This cover closes the oil-filled gear case in one cheek of a robot's wrist and holds one end of two gear shafts. The datum is the joint plane, with the wrist's tilt axis as origin and x toward the tool. The case's rim spans x from −322 to 121 mm and ±118 mm across. Two ball bearings, 52 mm outside and 15 mm wide, sit at x = −209.25 and −116.25 mm with outer ends 35 mm above the joint, and carry up to 5 and 12 kN radially, at the tilt axis's peak torque of 2,000 N m. A 156 mm gear turns about the second shaft, up to 17 mm above the joint. The case offers ten M6 threads at x = −308, −194, −75, 34 and 104 mm, ±38, 94, 102, 106 and 42 mm across, and 6 mm dowels at (−135, 99) and (−250, −84). Oil is filled here. 120 a year, among scale and spray.

Mass at the wrist loads every axis behind it, so the cover is A356 and not iron. At 120 a year a sand pattern pays; the joint, bearing seats, screw notches and holes are then milled.

Two bosses hang from the roof to carry the bearings. Their faces stop 20 mm above the joint, which leaves 3 mm over the large gear where it passes under the first shaft's boss. Each seat is 15.3 mm deep, with a relief so that the inner ring turns free. At 15 mm, the bearing's own width, the shafts would have no end play, and the cover could squeeze the bearings before its joint closes. The 0.3 mm covers an error of 0.1 mm each in this seat's depth from the joint, in the case's and in the shaft's length over its bearings; the designers of the case and the shafts are asked to keep to that. The heavier load presses with 12,000 / (52 × 15) = 15 MPa, which aluminium bears. The ball bearing doesn't: a 6205 is rated for only 7.8 kN at rest. The second shaft needs NJ 205 roller bearings, which bear about 27 kN at rest and fit the same seats; its designer is asked for them before the wrist is built.

The seats must line up with those in the case, so one dowel enters a reamed hole and the other a slot pointing at it. The slot forgives small errors in dowel spacing.

The rim is about 19 mm wide for sealant. Screw heads sit in notches open to the edge, 14 mm above the joint, so short M6 screws do. Behind an even inside wall, the notches at x = −308, −194 and −75 mm would leave only 1.9 to 2.5 mm before the oil, and a sand casting can be out by that much. So the wall swells inward by 3 to 3.6 mm behind these six, up to the roof, and leaves 5.5 mm. An M20 × 1.5 port takes the oil plug.

The model, in FreeCAD:

```python
"""Wrist cover. y runs along the tilt axis from the wrist's centre, with the joint at y = 140 and the roof toward +y; z runs across."""

import math
import FreeCAD as App
import Part
from FreeCAD import Vector

STOCK = 4  # on the machined faces of castings
PLAY = 0.04  # off the shaft, in a pilot
SEAT_N7 = 0.025  # off the bore, round a bearing
LEAD_IN = 0.8
DRILL_POINT = 140
CLEAR = {3: 3.4, 4: 4.5, 5: 5.5, 6: 6.6, 8: 9, 10: 11, 12: 13.5, 16: 17.5, 20: 22}
SINK = {4: 8, 5: 10, 6: 11, 8: 15, 10: 18, 12: 20, 16: 26}
PLUG_THREAD, PLUG_PITCH = 20, 1.5  # DIN 908


def centres(module, pinion, wheel):
    return module * (pinion + wheel) / 2


MIDDLE_5 = (2, 17, 76)
LAST_5 = (2.5, 17, 76)
BEARING_D = 52
BEARING_W = 15
END_PLAY = 0.3  # of a shaft, between its seats in case and cover
WRIST_JOINT = 140
WRIST_OUT = 182
GEAR_CHEEK = [(-322, -58, 60), (-240, -102, 150), (50, -121, 120), (121, -50, 120), (121, 50, 120), (50, 121, 120), (-240, 102, 150), (-322, 58, 60)]
SHAFT_B_AT = (-centres(*LAST_5), 0)
SHAFT_A_AT = (SHAFT_B_AT[0] - centres(*MIDDLE_5), 0)
SHAFT_B_START = 175
SCREW_SIZE, SCREW_GRIP = 6, 14
SCREW_SEAT = WRIST_JOINT + SCREW_GRIP
WRIST_COVER_SCREWS = [(x, s * z) for x, z in ((-308, 38), (-194, 94), (-75, 102), (34, 106), (104, 42)) for s in (1, -1)]
WRIST_COVER_PINS = [(-135, 99), (-250, -84)]
WRIST_COVER_PLUG = (-270, 30)


def outline(corners, y):
    """A closed wire at y through corners (x, z, radius). A radius that has no room is made smaller."""
    points, count = [Vector(u, y, v) for u, v, r in corners], len(corners)
    runs = [points[(k + 1) % count] - points[k] for k in range(count)]
    turns = [runs[k - 1].getAngle(runs[k]) for k in range(count)]
    backs = [c[2] * math.tan(turn / 2) for c, turn in zip(corners, turns)]
    rooms = [min(1, (run.Length - 0.2) / (backs[k] + backs[(k + 1) % count])) for k, run in enumerate(runs)]
    bends = []
    for k, point in enumerate(points):
        back = backs[k] * min(rooms[k - 1], rooms[k])
        into, away = Vector(runs[k - 1]).normalize(), Vector(runs[k]).normalize()
        middle = point + (away - into).normalize() * (back * math.tan(turns[k] / 4))
        bends.append((point - into * back, middle, point + away * back))
    edges = []
    for bend, after in zip(bends, bends[1:] + bends[:1]):
        edges.append(Part.Arc(*bend).toShape())
        edges.append(Part.LineSegment(bend[2], after[0]).toShape())
    return Part.Wire(edges)


def inset(corners, wall):
    """The corners (x, z, radius) of a convex outline that runs anticlockwise, moved in by wall."""
    out = []
    for a, b, c in zip(corners[-1:] + corners[:-1], corners, corners[1:] + corners[:1]):
        p = Vector(b[0] - a[0], b[1] - a[1], 0).normalize()
        q = Vector(c[0] - b[0], c[1] - b[1], 0).normalize()
        shift = Vector(-p.y - q.y, p.x + q.x, 0) * (wall / (1 + p.dot(q)))
        out.append((b[0] + shift.x, b[1] + shift.y, b[2] - wall))
    return out


def lofted(sections):
    """A ruled solid through the cheek's outline, moved in by wall at each y."""
    return Part.makeLoft([outline(inset(GEAR_CHEEK, wall), y) for y, wall in sections], True, True)


def slot(start, end, width, depth):
    """A slot between two points, cut toward +y."""
    way = (end - start).normalize() * (width / 2)
    side = Vector(-way.z, 0, way.x)
    wire = Part.Wire([
        Part.LineSegment(start - side, end - side).toShape(),
        Part.Arc(end - side, end + way, end + side).toShape(),
        Part.LineSegment(end + side, start + side).toShape(),
        Part.Arc(start + side, start - way, start - side).toShape(),
    ])
    return Part.Face(wire).extrude(Vector(0, depth, 0))


def spun(at, *profile):
    """The profile (radius, y), revolved about the line along y through at (x, z)."""
    points = [Vector(at[0] - r, y, at[1]) for r, y in profile]
    face = Part.Face(Part.makePolygon(points + points[:1]))
    return face.revolve(Vector(at[0], 0, at[1]), Vector(0, 1, 0), 360)


def cylinder(at, d, y0, y1):
    return Part.makeCylinder(d / 2, y1 - y0, Vector(at[0], y0, at[1]), Vector(0, 1, 0))


def drill_point(d):
    return d / 2 / math.tan(math.radians(DRILL_POINT / 2))


# Casting
cover = lofted([(WRIST_JOINT - STOCK, 0), (WRIST_JOINT + 16, 2), (WRIST_OUT - 15, 10), (WRIST_OUT - 8, 22), (WRIST_OUT - 4, 40)])
swells = [spun(at, (0, SCREW_SEAT - 20), (11.5, SCREW_SEAT - 20), (12.5, SCREW_SEAT + 20), (0, SCREW_SEAT + 20)) for at in WRIST_COVER_SCREWS[:6]]  # keep 5.5 of wall between these notches and the oil
hollow = lofted([(WRIST_JOINT - STOCK - 1, 19), (WRIST_JOINT + 20, 20), (WRIST_OUT - 17, 26), (WRIST_OUT - 13, 40)])
cover = cover.cut(hollow.cut(swells))
for at in (SHAFT_A_AT, SHAFT_B_AT):
    cover = cover.fuse(spun(at, (0, WRIST_OUT), (30, WRIST_OUT), (37, WRIST_OUT - 8), (33, WRIST_OUT - 24), (0, WRIST_OUT - 24)))
cover = cover.fuse(spun((0, 0), (0, WRIST_OUT - 6), (68, WRIST_OUT - 6), (64, WRIST_OUT - 2), (0, WRIST_OUT - 2)))
cover = cover.removeSplitter()

# Joint face
cover = cover.cut(Part.makeBox(475, STOCK + 1, 260, Vector(-345, WRIST_JOINT - STOCK - 1, -130)))

# For two dowels: a reamed hole, and a slot that points at it
pin_d, pin_depth = 6, 10
drill_d = pin_d - 0.2
reamed_end = WRIST_JOINT + pin_depth
cover = cover.cut(spun(
    WRIST_COVER_PINS[0],
    (0, WRIST_JOINT),
    (pin_d / 2, WRIST_JOINT),
    (pin_d / 2, reamed_end),
    (drill_d / 2, reamed_end),
    (drill_d / 2, reamed_end + 2),
    (0, reamed_end + 2 + drill_point(drill_d)),
))
first, second = [Vector(x, WRIST_JOINT, z) for x, z in WRIST_COVER_PINS]
along = (second - first).normalize()
cover = cover.cut(slot(second - along, second + along, pin_d + PLAY / 2, pin_depth))

# For a 6205 or an NJ 205, with a relief under its inner ring
boss = SHAFT_B_START - BEARING_W
seat_r = (BEARING_D - SEAT_N7) / 2
seat_end = boss + BEARING_W + END_PLAY
for at in (SHAFT_A_AT, SHAFT_B_AT):
    cover = cover.cut(cylinder(at, 74, boss - 4, boss))
    cover = cover.cut(spun(at, (0, boss), (seat_r + LEAD_IN, boss), (seat_r, boss + LEAD_IN), (seat_r, seat_end), (0, seat_end)))
    cover = cover.cut(cylinder(at, BEARING_D - 10, seat_end, seat_end + 2))

# Screw holes
clear_d = CLEAR[SCREW_SIZE]
clear_end = SCREW_SEAT + 0.5
cover = cover.cut([
    spun(at, (0, WRIST_JOINT), (clear_d / 2, WRIST_JOINT), (clear_d / 2, clear_end), (0, clear_end + drill_point(clear_d)))
    for at in WRIST_COVER_SCREWS
])

# Room for their heads, open toward the rim
rim = outline(GEAR_CHEEK, SCREW_SEAT)
notches = []
for x, z in WRIST_COVER_SCREWS:
    p = Vector(x, SCREW_SEAT, z)
    nearest = rim.distToShape(Part.Vertex(p))[1][0][0]
    notches.append(slot(p, nearest * 2 - p, SINK[SCREW_SIZE] + 2, WRIST_OUT - 4 - SCREW_SEAT))
cover = cover.cut(notches)

# Oil port
port = WRIST_OUT - 6
core = PLUG_THREAD - PLUG_PITCH
thread_end = port - 16
core_end = thread_end - 2 * PLUG_PITCH
cover = cover.cut(cylinder(WRIST_COVER_PLUG, 27, port, port + 3))
cover = cover.cut(spun(
    WRIST_COVER_PLUG,
    (0, port),
    (PLUG_THREAD / 2, port),
    (PLUG_THREAD / 2, thread_end),
    (core / 2, thread_end),
    (core / 2, core_end),
    (0, core_end - drill_point(core)),
))

result = cover.removeSplitter()
Part.show(result)
```
